In a robot's wrist two cross shafts each run in a double-row ball bearing, 15 × 35 × 15.9 mm, that sits flush with the housing's face. Mitre gears push each bearing outward with up to 0.3 kN. Something has to keep it in.

From the shaft's axis, the housing has three M4 threads on a 59 mm circle, 120° apart. The inner ring and the 15 mm shaft turn and mustn't be touched.

Space is short: a belt pulley on the same shaft, 51 mm across its flanges, runs 4 mm above the housing's face. Button-head screws of 7.6 mm will be used, outside the pulley. The space is covered, but damp. One design should serve both places, so 80 a year.

A flat plate is all that fits under the pulley. I use 304 sheet, 3.04 mm thick, laser cut and passivated; it leaves about 1 mm below the pulley's flange. Stainless needs no paint, which would only add thickness here.

The 30 mm hole lets the plate overlap the 35 mm outer ring by 2.5 mm all round, and stays well clear of the inner ring and the shaft.

Its outline is a rounded triangle, with metal only where the three screws are. They have 4.5 mm holes on the 59 mm circle. That puts their heads just outside the 51 mm flange, with about 0.2 mm to spare, so the screws must sit centrally.

Each screw carries a third of the thrust, 100 N. The plate is the same on both faces, so it fits either side of the wrist.

CAD program (CadQuery, mm):

```python
"""Bearing retainer."""

import math
import cadquery as cq

COVER = 3.04


def polar(radius, angle):
    return radius * math.cos(math.radians(angle)), radius * math.sin(math.radians(angle))


RETAINER = [polar(46, a) for a in (60, 180, 300)]

result = (
    cq.Workplane("XY")
    .polyline(RETAINER)
    .close()
    .extrude(COVER)
    .edges("|Z")
    .fillet(11.5)
    .faces(">Z")
    .workplane()
    .hole(30)
    .faces(">Z")
    .workplane()
    .polarArray(59 / 2, 60, 360, 3)
    .hole(4.5)
)
```
